Between the knee and thigh tube of an artificial leg, one piece must grip an alignment pyramid below and the tube above. Taking the pyramid's seat as datum, the four-sided pyramid has a 12 mm neck at 6 mm, faces that flare 14° and a top at 17 mm; it is 21 mm across its rounded corners and rises from a dome of 25 mm radius, centred 16.7 mm below the datum, on which this piece must tilt 7° each way and then lock. The tube, 30 mm in diameter, leans 28° forward from a point 11 mm up the pyramid's axis and ends 21 mm along its own. A clamp ring of 34 mm bore and 14.5 mm width squeezes the tube's seat, and its 2.5 mm keeper screw needs a hole 35.75 mm along, 74° round from the back toward the wearer's right. Expect 163 N·m of bending, 1.2 kN of weight, rain, and 300 pieces a year.

Four M8 set screws square to the pyramid's faces both tilt and lock it. At 15 N·m each presses with about 9.4 kN and tries to burst the receiver, so I choose 42CrMo4, hardened and tempered. Two round bodies at 28° would waste much bar, so the piece is investment cast, and then the dome's seat, pocket, bore, threads, slits, ring seat and sleeve end are machined. Bare, this steel would rust in the rain, so it is then thinly plated with nickel and chromium, and soon after baked for some hours at about 200 °C: hydrogen from the plating bath could otherwise crack the hardened receiver under the screws' steady load.

The pocket is 26 mm square, which lets the pyramid tilt. Outside, the barrel bulges to about 40 mm at the height of the screws, which gives each thread some 7 mm of wall.

The tube enters a 30.04 mm bore for 23.5 mm and stands on a shoulder. The sleeve is 33.96 mm outside under the ring, so its wall is about 2 mm. Two long and two short slits, 1.6 mm wide, make it a collet that closes evenly. A 3.3 mm hole takes the tip of the keeper screw.

CAD program (build123d, mm):

```python
"""Lower adapter."""

import math
from dataclasses import dataclass
from build123d import *

UP = (0, 0, 1)


@dataclass(frozen=True)
class Drilling:
    """A hole from `at` along `way`; with a pitch it is tapped, over `thread` or right through."""
    at: tuple
    way: tuple
    d: float
    depth: float
    pitch: float = 0
    thread: float = 0
    flat: bool = False
    ream: bool = False
    sink: float = 0


def polar(start, length, angle):
    return start[0] + length * math.cos(math.radians(angle)), start[1] + length * math.sin(math.radians(angle))


def xz(point, y=0):
    return point[0], y, point[1]


LEAD_IN = 0.3
RUN = 0.04  # play on the diameter: of the tube in its bore, and of the ring on its seat
TUBE_D = 30
LOWER_ANGLE = 28
DOME_R, DOME_D = 25, 35
NECK_Z = 6
PYRAMID_NECK = 12
PYRAMID_D = 21
PYRAMID_FLARE = 14
DOME_Z = NECK_Z - math.sqrt(DOME_R**2 - (PYRAMID_D / 2) ** 2)
RECEIVER_POCKET, RECEIVER_CORNER, RECEIVER_ROOF, SEAT_D = 26, 8, 19, 32  # a square pocket, in which the pyramid tilts 7 degrees each way
BARREL_R, BARREL_TOP, BARREL_CROWN = 15, (16.5, 21), (7, 26)
GRIP_Z, SET_SCREW_LENGTH = 13, 14
GRIP = (PYRAMID_NECK / 2 + (GRIP_Z - NECK_Z) * math.tan(math.radians(PYRAMID_FLARE)), GRIP_Z)
SET_SCREW_PLACES = [Rot(0, 0, a) * Pos(xz(polar(GRIP, SET_SCREW_LENGTH, -PYRAMID_FLARE))) * Rot(0, 90 + PYRAMID_FLARE, 0) for a in (0, 90, 180, 270)]
SET_SCREW_HOLES = [Drilling(tuple(p.position), tuple(-Plane(p).z_dir), 8, 11, pitch=1.25) for p in SET_SCREW_PLACES]
KINK_Z = 11
THROAT_D, THROAT_END, THROAT_BLEND, PASSAGE_D, PASSAGE_START = 29, 7, 3, 22, 2
SLEEVE_D, SLEEVE_START, SLEEVE_END = 35, 19, 44.5
TUBE_STOP, SLIT, SLIT_SAW_D, SLIT_SAW_OUT = 21, 1.6, 32, 27
SLIT_SAW_Z = (36, 41.5)  # two long and two short slits make the sleeve a collet
RING_BORE = 34
RING_START = 28.5
RING_WIDTH = 14.5
KEEPER_ANGLE = 254
KEEPER_PLACE = Pos(0, 0, KINK_Z) * Rot(0, LOWER_ANGLE, 0) * Rot(0, 0, KEEPER_ANGLE) * Pos(RING_BORE / 2, 0, RING_START + RING_WIDTH / 2)
KEEPER_SEAT = Drilling(tuple(KEEPER_PLACE.position), tuple(-Plane(KEEPER_PLACE).x_dir), 3.3, 3)  # the screw's tip keeps the slack ring on its sleeve


def belt(circles):
    """The face inside a belt laid anticlockwise round circles (x, y, r); r = 0 is a corner, and a negative r a hollow."""
    spans, edges = [], []
    for a, b in zip(circles, circles[1:] + circles[:1]):
        outward = math.degrees(math.atan2(b[1] - a[1], b[0] - a[0]) - math.acos((a[2] - b[2]) / math.dist(a[:2], b[:2])))
        spans.append((polar(a, a[2], outward), polar(b, b[2], outward), b[2]))
    for (start, end, r), following in zip(spans, spans[1:] + spans[:1]):
        edges.append(Edge.make_line(start, end))
        if r:
            edges.append(Edge.make_tangent_arc(end, Vector(end) - Vector(start), following[0]))
    return Face(Wire(edges))


def corner(before, at, after):
    """The circle that rounds the corner `at` (x, y, r) of an anticlockwise outline."""
    if not at[2]:
        return at
    a, b = (Vector(before[:2]) - Vector(at[:2])).normalized(), (Vector(after[:2]) - Vector(at[:2])).normalized()
    centre = Vector(at[:2]) + (a + b) * (at[2] / abs(a.cross(b).Z))
    return centre.X, centre.Y, math.copysign(at[2], -a.cross(b).Z)


def rounded(corners):
    """A polygon of corners (x, y) or (x, y, radius)."""
    points = [(*c, 0)[:3] for c in corners]
    if sum(a[0] * b[1] - a[1] * b[0] for a, b in zip(points, points[1:] + points[:1])) < 0:
        points.reverse()
    return belt([corner(*three) for three in zip(points[-1:] + points, points, points[1:] + points[:1])])


def oblong(x0, y0, x1, y1, r=0):
    return rounded([(x0, y0, r), (x1, y0, r), (x1, y1, r), (x0, y1, r)])


def half_section(points):
    """Half the section of a round piece through (radius, z); a third number is the radius of the arc that leads there, + anticlockwise."""
    edges = []
    for a, b in zip(points[-1:] + points, points):
        start, end = Vector(a[:2]), Vector(b[:2])
        if len(b) == 2:
            edges.append(Edge.make_line(start, end))
            continue
        chord = end - start
        rise = math.copysign(abs(b[2]) - math.sqrt(b[2] ** 2 - chord.length**2 / 4), b[2])
        edges.append(Edge.make_three_point_arc(start, (start + end) / 2 + Vector(chord.Y, -chord.X).normalized() * rise, end))
    return Plane.XZ * Face(Wire(edges))


def stepped(start, outside, inside=(), lead=LEAD_IN):
    """Half the section of a piece of steps (diameter, z of its end), outside and inside, with a lead-in at both ends."""
    def wall(steps, out):
        points = [p for (d, end), begin in zip(steps, [start] + [z for _, z in steps]) for p in ((d / 2, begin), (d / 2, end))]
        (r0, z0), (r1, z1), c = points[0], points[-1], lead if out > 0 else min(lead, LEAD_IN)
        return [(r0 - out * c, z0), (r0, z0 + c), *points[1:-1], (r1, z1 - c), (r1 - out * c, z1)] if lead else points
    return half_section(wall(outside, 1) + (wall(inside, -1)[::-1] if inside else [(0, outside[-1][1]), (0, start)]))


def aim(at, way):
    """A place at `at` whose z points along `way`."""
    return Plane(origin=at, z_dir=way).location


def drill(*holes):
    for h in holes:
        core, r, sink = round(h.d - h.pitch, 1 if h.d > 3 and h.pitch else 2) / 2, h.d / 2, h.sink / 2
        points = [(0, 0), (sink, 0), (r, sink - r)] if sink else [(0, 0), (r, 0)]
        points += [(r, h.thread), (core, h.thread), (core, h.depth)] if h.thread else [(r, h.depth)]
        points.append((0, h.depth + (0 if h.flat else 0.6 * core)))
        revolve(aim(h.at, h.way) * half_section(points), Axis(h.at, h.way), mode=Mode.SUBTRACT)


def disc(x, y, d):
    return Pos(x, y) * Face(Wire.make_circle(d / 2))


def on_dome(d):
    return d / 2, DOME_Z + math.sqrt(DOME_R**2 - d * d / 4)


def barrel_points():
    """The receiver's outside, from the rim of its seat upward."""
    return [on_dome(SEAT_D), (DOME_D / 2, on_dome(SEAT_D)[1]), (*BARREL_TOP, BARREL_R)]


def receiver_pocket():
    return oblong(-RECEIVER_POCKET / 2, -RECEIVER_POCKET / 2, RECEIVER_POCKET / 2, RECEIVER_POCKET / 2, RECEIVER_CORNER)


def receiver_seat():
    revolve(half_section([(0, on_dome(SEAT_D)[1]), on_dome(SEAT_D), (*on_dome(PYRAMID_D), DOME_R), (0, NECK_Z)]), Axis.Z, mode=Mode.SUBTRACT)


def sleeve_place(angle):
    return Pos(0, 0, KINK_Z) * Rot(0, angle, 0)


def revolve_sleeve(section, angle, mode=Mode.ADD):
    place = sleeve_place(angle)
    return revolve(place * Rot(0, 0, 30) * section, Axis(place), mode=mode)


def adapter_outside(angle, stock=0):
    """A receiver with a tube sleeve at an angle; `stock` is left for machining the ring's seat and the end."""
    with BuildPart() as outside:
        revolve(half_section([(0, on_dome(SEAT_D)[1]), *barrel_points(), (*BARREL_CROWN, BARREL_R), (0, BARREL_CROWN[1])]), Axis.Z)
        ring_seat = [] if stock else [(SLEEVE_D / 2, RING_START), ((RING_BORE - RUN) / 2, RING_START)]
        end = SLEEVE_D / 2 if stock else (RING_BORE - RUN) / 2
        revolve_sleeve(half_section([(0, 2), (THROAT_D / 2, 2), (THROAT_D / 2, THROAT_END), (SLEEVE_D / 2, SLEEVE_START), *ring_seat, (end, SLEEVE_END + stock), (0, SLEEVE_END + stock)]), angle)
        fillet(outside.edges().filter_by(GeomType.BSPLINE), THROAT_BLEND)
    return outside.part


def angled_adapter(angle, *holes):
    with BuildPart() as adapter:
        add(adapter_outside(angle))
        receiver_seat()
        extrude(receiver_pocket(), RECEIVER_ROOF, dir=UP, mode=Mode.SUBTRACT)
        revolve_sleeve(stepped(PASSAGE_START, [(PASSAGE_D, TUBE_STOP), (TUBE_D + RUN, SLEEVE_END)], lead=0), angle, Mode.SUBTRACT)
        for k, z in enumerate(2 * SLIT_SAW_Z):
            extrude(sleeve_place(angle) * Rot(0, 0, 90 * k) * (Plane.XZ * disc(SLIT_SAW_OUT, z, SLIT_SAW_D)), SLIT / 2, both=True, mode=Mode.SUBTRACT)
        drill(*SET_SCREW_HOLES, *holes)
    return adapter.part


result = angled_adapter(LOWER_ANGLE, KEEPER_SEAT)
```
